The horn turns a micro servo's rotation into pushrod movement. Take the centre of its underside as datum, with z up, in mm.

It fits a 15-tooth spline, 3.9 across the tips and 3.4 at the roots, which stands from z 0 to 2.8. It must go on by hand without play. A 1.7 by 5 screw with a head 4.1 across and 1.15 high holds it down; at least 3.5 of the screw must reach into the shaft.

Pushrods have 0.9 wire ends and may leave on any side. The servo stalls at 0.12 N·m and swings at least 40° each way. At the outermost hole we want 14 N and at least 10 of travel, with four or more lever lengths in all. The case stays below z 0, so nothing limits the arms. Make 200,000 a year.

Travel asks for an outer hole at 7.8 mm or more, and 14 N from 0.12 N·m allows 8.6 mm at most. I choose 8.5 mm.

A cross serves pushrods on every side. The long arms have holes at 4.5, 6.5 and 8.5 mm and the short ones at 5.8 and 7.8 mm, which makes five lever lengths. Holes of 1.0 mm suit the wire.

The arms are 1.25 mm thick and taper from 4.3 to 4.0 mm. At the hub's edge, 14 N × 5 mm on a section modulus of 3.7 mm³ is 19 MPa. Nylon bears that, so the horn is moulded in PA6.

The spline socket is 0.03 mm undersize for a push fit, with a lead-in at its mouth. Above it lies a 1.1 mm web, which leaves 3.9 mm of screw in the shaft. The screw head sits in a well 4.3 mm across.

The model, in CadQuery:

```python
"""Horn."""

from math import cos, hypot, pi, sin
import cadquery as cq

EDGE_R, BLEND_R = 0.25, 0.15
PIP_D = 0.35
HUB_D, HUB_H = 7.0, 3.0
ARM_T, ARM_ROOT_W, ARM_TIP_W, ARM_TIP_R, ARM_CROOK_R = 1.25, 4.3, 4.0, 1.8, 1.4
LONG_SPAN, SHORT_SPAN = 20.0, 18.5
LONG_HOLES, SHORT_HOLES, LINK_HOLE_D = (4.5, 6.5, 8.5), (5.8, 7.8), 1.0
RING_D, RING_H, WELL_D = 5.4, 0.5, 4.3
MARK_R, MARK_D, MARK_DEPTH = 4.1, 1.0, 0.1  # shallow dimples on the short arms, each with a pip
NIB_R, NIB_W, NIB_H = 3.25, 0.5, 0.12  # a nib runs out from the ring into each crook
SPLINE_TEETH, SPLINE_D, SPLINE_ROOT_D, SPLINE_H, SPLINE_TIGHT = 15, 3.9, 3.4, 2.8, 0.03  # Futaba 1F spline, a push fit
HORN_WEB = 1.1
HORN_SCREW_D = 1.7
LEAD_IN = 0.15


def level(z):
    return cq.Workplane("XY", origin=(0, 0, z))


def turned(points, rounds=()):
    """A profile of (r, z) points, turned about an upright axis; rounds: (index of a point, radius)."""
    profile = cq.Sketch().polygon([*points, points[0]])
    for k, radius in rounds:
        corner = cq.selectors.NearestToPointSelector((*points[k], 0))
        profile = profile.reset().vertices(corner).fillet(radius)
    return cq.Workplane("XZ").placeSketch(profile.reset()).revolve(360, (0, 0, 0), (0, 1, 0))


def stud(d, z0, z1, edge_r):
    """A round boss with a rounded edge, blended into the face at z0."""
    foot = d / 2 + 2 * BLEND_R
    return turned([(0, z0 - BLEND_R), (foot, z0 - BLEND_R), (foot, z0), (d / 2, z0), (d / 2 - 0.03, z1), (0, z1)], [(3, BLEND_R), (4, edge_r)])


def dimple(d, depth):
    """A shallow round dimple under z = 0, with a pip left in its middle."""
    floor = cq.Vector(0, 0, -depth)
    hollow = cq.Workplane(obj=cq.Solid.makeCone(d / 2 - depth, d / 2, depth, floor))
    return hollow.cut(cq.Workplane(obj=cq.Solid.makeCone(PIP_D / 2, PIP_D / 4, 0.7 * depth, floor)))


def arms(span):
    return (
        level(HUB_H)
        .polyline([(span / 2, -ARM_TIP_W / 2), (span / 2, ARM_TIP_W / 2), (0, ARM_ROOT_W / 2), (-span / 2, ARM_TIP_W / 2),
                   (-span / 2, -ARM_TIP_W / 2), (0, -ARM_ROOT_W / 2)])
        .close()
        .extrude(ARM_T)
    )


def horn_skin():
    top = HUB_H + ARM_T
    cross = arms(LONG_SPAN).union(arms(SHORT_SPAN).rotate((0, 0, 0), (0, 0, 1), 90))
    cross = cross.edges("|Z").filter(lambda e: hypot(e.Center().x, e.Center().y) > HUB_D).fillet(ARM_TIP_R)
    cross = cross.edges("|Z").filter(lambda e: hypot(e.Center().x, e.Center().y) < HUB_D / 2).fillet(ARM_CROOK_R)
    cross = cross.faces(">Z").edges().fillet(EDGE_R)
    hub = turned([(0, 0), (HUB_D / 2 - 0.05, 0), (HUB_D / 2, HUB_H), (0, HUB_H)], rounds=[(1, EDGE_R)])
    nibs = (
        level(top)
        .polarArray((RING_D / 2 + NIB_R - NIB_W) / 2, 45, 360, 4)
        .slot2D(NIB_R - RING_D / 2 + NIB_W, NIB_W)
        .extrude(NIB_H)
    )
    holes = [(side * r, 0) for r in LONG_HOLES for side in (-1, 1)] + [(0, side * r) for r in SHORT_HOLES for side in (-1, 1)]
    return (
        cross.union(hub)
        .union(stud(RING_D, top, top + RING_H, EDGE_R))
        .union(nibs)
        .copyWorkplane(level(top))
        .pushPoints(holes)
        .cskHole(LINK_HOLE_D, LINK_HOLE_D + 0.16, 90, ARM_T)
    )


def polar(r, angle):
    return r * cos(angle), r * sin(angle)


def spline_plan(grow=0.0):
    pitch = 2 * pi / SPLINE_TEETH
    tooth = ((SPLINE_ROOT_D, -0.36), (SPLINE_D, -0.13), (SPLINE_D, 0.13), (SPLINE_ROOT_D, 0.36))
    points = [polar((d + grow) / 2, (k + share) * pitch) for k in range(SPLINE_TEETH) for d, share in tooth]
    return cq.Workplane("XY").polyline(points).close()


top = HUB_H + ARM_T
lead_in = cq.Solid.makeCone(SPLINE_D / 2 + LEAD_IN, SPLINE_ROOT_D / 2 - LEAD_IN, 2 * LEAD_IN + (SPLINE_D - SPLINE_ROOT_D) / 2)
horn = (
    horn_skin()
    .cut(spline_plan(-SPLINE_TIGHT).extrude(SPLINE_H))
    .cut(cq.Workplane(obj=lead_in))
    .copyWorkplane(level(top + RING_H))
    .pushPoints([(0, 0)])
    .cboreHole(HORN_SCREW_D + 0.2, WELL_D, top + RING_H - SPLINE_H - HORN_WEB)
)
for y in (-MARK_R, MARK_R):
    horn = horn.cut(dimple(MARK_D, MARK_DEPTH).translate((0, y, top)))

result = horn
```
